This shaft takes a crawler's drive from the reducer inside the hull to the track sprocket outside. Positions are along its axis, outward from the hull wall's outer face, in mm.

- Reducer: hollow output, bore 25, from -78 to -19, for an 8 × 7 key.
- Two 6206 bearings (30 × 62 × 16), from -4 to 12 and from 42 to 58. The load turns relative to their inner rings.
- Sprocket hub: bore 30, from 58 to 122, with an 8 × 7 key. An end cap on one bolt must clamp hub and outer bearing endwise.
- The track pulls sideways at 98: 2 kN in use, 4 kN with a jammed stone.
- Torque 70 N m, peak 140; 187 rpm, both ways.
- The hub must come off in the field.

240 a year.

Bending is worst at the outer bearing, 48 mm inside the track's pull: 4,000 × 48 = 192 N m, or 72 MPa in 30 mm. Torsion is worst in the 25 mm stub, where the keyway leaves 21 mm: 140 N m gives 77 MPa. Both reverse, so I take 42CrMo4, bought already hardened and tempered to about 30 HRC, which needs no heat treatment after turning.

A 36 mm collar between the bearings locates both. The hub's end is at 122 and the shaft stops at 121, so the end cap, on an M10 thread, clamps hub and bearing ring against that collar.

The bearing seats are 30.01 mm for a light press, because the rings would creep under a turning load. The hub's seat is 29.98, so it slides off. All seats are ground in one holding, to run true.

Each key is 50 mm long. The one in the stub is loaded more, and bears 11,200 / (42 × 3) = 89 MPa at peak torque.

The part in CadQuery (millimetres):

```python
"""Sprocket shaft.

Its axis is z, which runs outward; the sizes named Y are places along it, and the hull wall's outer face is at z = 260.
"""

from math import radians, tan
import cadquery as cq

DRIVE_BEARING = (30, 62, 16)  # 6206
HOUSING_Y = 252
INNER_BEARING_Y = 256
OUTER_BEARING_Y = 302
HUB_Y, HUB_END = OUTER_BEARING_Y + DRIVE_BEARING[2], 382
SHAFT_Y, SHAFT_END, STUB_D = 184, HUB_END - 1, 25
KEY_W, KEY_H, KEY_SEAT, KEY_L, KEY_Y = 8, 7, 4, 50, (213, 351)  # DIN 6885 A
KEYWAY_W = KEY_W - 0.02  # P9 in the shaft
PITCH = {3: 0.5, 4: 0.7, 5: 0.8, 6: 1, 8: 1.25, 10: 1.5, 16: 2}


def revolved(points, z=0):
    """A round piece from half its section, as (radius, height above z)."""
    return cq.Workplane("XZ", origin=(0, 0, z)).polyline(points).close().revolve(360, (0, 0), (0, 1))


def blind_thread(z, size, depth):
    """A tapped hole down from z, with its tap drill's run-out and point."""
    core, bottom = round(size - PITCH[size] + 0.01, 1) / 2, depth + 3 * PITCH[size]
    return revolved([(0, 0), (size / 2, 0), (size / 2, -depth), (core, -depth), (core, -bottom), (0, -bottom - core * tan(radians(31)))], z)


SHAFT_THREAD = (10, 24)
SHAFT_COLLAR_D = 36


def keyway(radius, z):
    """The plane of a key's floor, with its length along x."""
    return cq.Plane(origin=(radius - KEY_SEAT, 0, z), xDir=(0, 0, 1), normal=(1, 0, 0))


KEYWAYS = [keyway(STUB_D / 2, KEY_Y[0]), keyway(DRIVE_BEARING[0] / 2, KEY_Y[1])]


def shaft_section():
    """Stub for the reducer, bearing seats k5 either side of a collar, and the hub's seat."""
    stub, seat, hub = (d / 2 for d in (STUB_D - 0.02, DRIVE_BEARING[0] + 0.01, DRIVE_BEARING[0] - 0.02))
    collar, shoulder = SHAFT_COLLAR_D / 2, INNER_BEARING_Y + DRIVE_BEARING[2]
    return [
        (0, SHAFT_Y),
        (stub - 1, SHAFT_Y),
        (stub, SHAFT_Y + 1),
        (stub, HOUSING_Y),
        (seat - 1, HOUSING_Y),
        (seat, HOUSING_Y + 1),
        (seat, shoulder),
        (collar - 0.5, shoulder),
        (collar, shoulder + 0.5),
        (collar, OUTER_BEARING_Y - 0.5),
        (collar - 0.5, OUTER_BEARING_Y),
        (seat, OUTER_BEARING_Y),
        (seat, HUB_Y),
        (hub, HUB_Y + 1),
        (hub, SHAFT_END - 1),
        (hub - 1, SHAFT_END),
        (0, SHAFT_END),
    ]


part = revolved(shaft_section())
for plane in KEYWAYS:
    part = part.cut(cq.Workplane(plane).slot2D(KEY_L, KEYWAY_W).extrude(KEY_H))

result = part.cut(blind_thread(SHAFT_END, *SHAFT_THREAD))
```
